A gas spring passes through a slot of 103 x 34 mm in the level, painted steel deck of a laboratory centrifuge, and tilts by up to 14° along the slot as the lid opens. Something round the slot must hold back a shallow spill of water, detergent or 70% ethanol from the electrical parts below, without ever touching the spring, whose cylinder is 18 mm across and stays within the slot. Measured from the slot's centre, the shut lid's side wall stands 33 mm to the outside, a screw head 5.6 mm across sits 60.5 mm to the rear and 31 mm inward, and the lid's plate comes down to 26 mm above the deck; 2,000 are needed a year.

Only a low, closed kerb is needed, and it bears no load. A flat ring of one thickness does that, so it is cut from 3 mm EPDM sheet with a steel-rule die and needs no mould. Cut in one piece, it has no joint that could leak.

The ring is 117 x 48 mm outside and 105 x 36 mm inside. Its opening therefore lies 1 mm back from the slot's edge all round, and a ring glued on slightly askew still does not reach into the spring's path.

The 6 mm wide band gives about 117 x 48 - 105 x 36 = 1,840 mm² for the adhesive, which has to seal as well as hold. Outside, it clears the screw head by about 5 mm and the lid's wall by 9 mm. Its height of 3 mm sets the depth of liquid that it can hold back.

The part in FreeCAD (millimetres):

```python
"""Strut collar, drawn in its place in the centrifuge.

The slot's centre is at x = -208.5, y = -246, and the deck's top at z = 304.
The rear lies toward -x, the outside toward -y.
"""

import FreeCAD as App
import Part
from FreeCAD import Vector

DECK = 304
KERB = 4
STRUT_Y = -252


def rounded(size, r, centre, start, end):
    corner = Vector(centre[0] - size[0] / 2, centre[1] - size[1] / 2, start)
    box = Part.makeBox(size[0], size[1], end - start, corner)
    uprights = [e for e in box.Edges if abs(e.Vertexes[0].Z - e.Vertexes[1].Z) > 0.001]
    return box.makeFillet(r, uprights)


STRUT_SLOT = (-260, -157), (STRUT_Y - 11, STRUT_Y + 23)

size, centre = [b - a for a, b in STRUT_SLOT], [sum(span) / 2 for span in STRUT_SLOT]
outer, inner = [rounded([s + grow for s in size], 2, centre, DECK, DECK + KERB - 1) for grow in (14, 2)]
collar = outer.cut(inner)

result = collar
Part.show(result)
```
